A copper cooling coil lies in the round, open tank of a laboratory chiller. Three supports round its circumference hold its turns apart and tie it to the tank wall.

- Coil: nickel-plated tube, 19.05 mm outside, wound on a centreline radius of 222 mm. Each support meets eight passes, 25 mm apart in height.
- The lowest pass lies 49 to 66 mm above the tank floor, depending on the support; the wall is 320 mm high.
- Tank wall: stainless steel 304, 1.2 mm thick, inside radius 255 mm.
- Flasks come down through an opening of 210 mm radius, so nothing may reach inside that.
- The coil weighs about 86 N, or 29 N for each support.
- The supports go on to the finished coil from outside, before it is lowered into the tank.
- Liquid: glycol-water or ethanol, -30 to 35 °C.
- Quantity: 1,500 a year.

Eight passes have to be held at a fixed pitch and tied to a thin wall, so I use a flat comb standing on edge between coil and wall. It is laser-cut from 2 mm stainless steel 304, which welds to the tank and stands the coolant. It needs no bend.

The notches are 19.25 mm wide, 0.2 mm over the tube, and open towards the tank's centre, so the comb pushes on to the wound coil from outside. Their teeth, 5.75 mm wide, run 6 mm past the tube's centre when the comb is pushed home, and 4 mm once it is welded in the tank. The widest part of the tube therefore lies between them, yet they end at least 3.5 mm short of its inner side and cannot catch a flask.

Once welded, the back edge lies on the tank wall, 33 mm outside the tube's centre. There, 29 N x 33 mm makes only about 1 N m. The edge is 223 mm long, but with the coil in the tank a torch reaches only its top 20 mm, above the highest pass. The weld goes there, and the foot of the comb bears on the wall: 1 N m over about 200 mm is 5 N. Behind each notch 21 mm of sheet remains.

The comb needs play on its way into the tank. With its back edge 33 mm from the tube's centre it would have none: 222 + 33 mm is exactly the wall's 255 mm, and a rolled tank and a wound coil are each easily 1 mm out. The back edge therefore lies 2 mm further in, 31 mm from the centre of a tube that is home in its notch, and the comb still goes in when both errors close the gap. In the tank each comb is drawn out to the wall and welded. Where both errors widen the gap it comes out 4 mm, and its teeth still run 2 mm past the tube's centre.

The part in CadQuery (millimetres):

```python
"""Coil strip: x runs outward from the tube's centre, y up from the lowest pass."""

import cadquery as cq

TANK_R = 255
COIL_D = 19.05
COIL_R = 222
COIL_PITCH = 25
STRIP_T = 2
STRIP_NOTCHES = 8
WALL_PLAY = 2  # lets the coil and its combs down into the tank

strip = cq.Workplane("XY", origin=(-6, -18, 0)).box(
    TANK_R - COIL_R - WALL_PLAY + 6,
    COIL_PITCH * (STRIP_NOTCHES - 1) + 48,
    STRIP_T,
    centered=(False, False, True),
)

notches = (
    cq.Workplane("XY")
    .pushPoints([(-COIL_D / 2, k * COIL_PITCH) for k in range(STRIP_NOTCHES)])
    .slot2D(COIL_D + COIL_D + 0.2, COIL_D + 0.2)
    .extrude(STRIP_T, both=True)
)

result = strip.cut(notches)
```
